Below the plug of a DN40 balancing valve, this disc holds the inner edge of a rubber seal, shapes the flow and stops the closing travel on metal. From the seat's face as datum, the seat has a 40 mm bore with a 0.5 mm by 45 degree chamfer at its top; the plug's underside is at +4.4, the rubber ring between is 5 mm thick with a 32 mm bore, a 17.95 mm spigot reaches down to +1.9, and an M8x25 bolt in it holds the disc. The free flow area should be about 50 mm² at 2.5 mm of lift, grow by a factor of roughly two for each further 2.5 mm, and reach at least 600 mm² at 12.5 mm; the stop must take 4.3 kN in water or oil at up to 150 °C, and 3,000 discs a year are needed.

Throttled water wears soft metal, so the disc is turned from stainless 304 bar. The register for the spigot is bored while the nose is held in bored jaws, which keeps the ring gap even.

- **Clamp.** A 31.6 mm boss rises 4.4 mm to the plug. The face round it squeezes the 5 mm rubber's inner edge by 0.6 mm. The register is 3 mm deep, 0.5 mm more than the spigot enters, so the bolt clamps disc to plug.
- **Stop.** A 45 degree cone, from 20.3 to 19.7 mm radius, lands on the seat's chamfer at zero lift. They meet between 20 and 20.3 mm radius, so 4.3 kN gives 4,300 / 38 mm² = 113 MPa, which an iron seat bears.
- **Nose.** It reaches 7.5 mm down. At 2.5 mm of lift its 19.6 mm radius leaves 0.4 mm, or 2π × 19.8 × 0.4 = 50 mm². It then narrows ever faster, to 17 mm, and opens about 85, 190, 425 and 705 mm².

CAD program (CadQuery, mm):

```python
"""Clamp disc."""

import cadquery as cq

SEAT_D = 40
SEAT_LEAD = 0.5
SEAL_BORE = 32
SEAL_T = 5
SEAL_SQUEEZE = 0.6
POCKET_H = SEAL_T - SEAL_SQUEEZE
STOP_R, NOSE_R = 20.3, 19.7  # at zero lift the disc's cone lands on the seat's chamfer, and the rubber is squeezed no further
STOP_CONE = [(r, r - SEAT_D / 2 - SEAT_LEAD) for r in (STOP_R, NOSE_R)]
NOSE = [(STOP_R, 0), *STOP_CONE, (19.6, -3), (19.3, -5.5), (18.8, -7), (17, -7.5)]  # opens 50, 85, 190, 425 and 705 mm2 at 2.5, 5, 7.5, 10 and 12.5 mm of lift
NOSE_H = -NOSE[-1][1]
PILOT_D, REGISTER_H = 18, 3  # the carrier's spigot centres both plug and disc


def turned(profile):
    """A (radius, height) outline revolved about Z."""
    return cq.Workplane("XZ").polyline(profile).close().revolve(360, (0, 0), (0, 1))


DISC_BOSS_D, DISC_HOLE = SEAL_BORE - 0.4, 9
DISC_BACK = [(DISC_BOSS_D / 2 - 0.5, POCKET_H), (DISC_BOSS_D / 2, POCKET_H - 0.5), (DISC_BOSS_D / 2, 0), NOSE[0]]
DISC_REGISTER = [(PILOT_D / 2, POCKET_H), (PILOT_D / 2, POCKET_H - REGISTER_H), (DISC_HOLE / 2, POCKET_H - REGISTER_H)]

disc = turned([*DISC_REGISTER[::-1], *DISC_BACK, *NOSE[1:], (DISC_HOLE / 2, -NOSE_H)])

result = disc
```
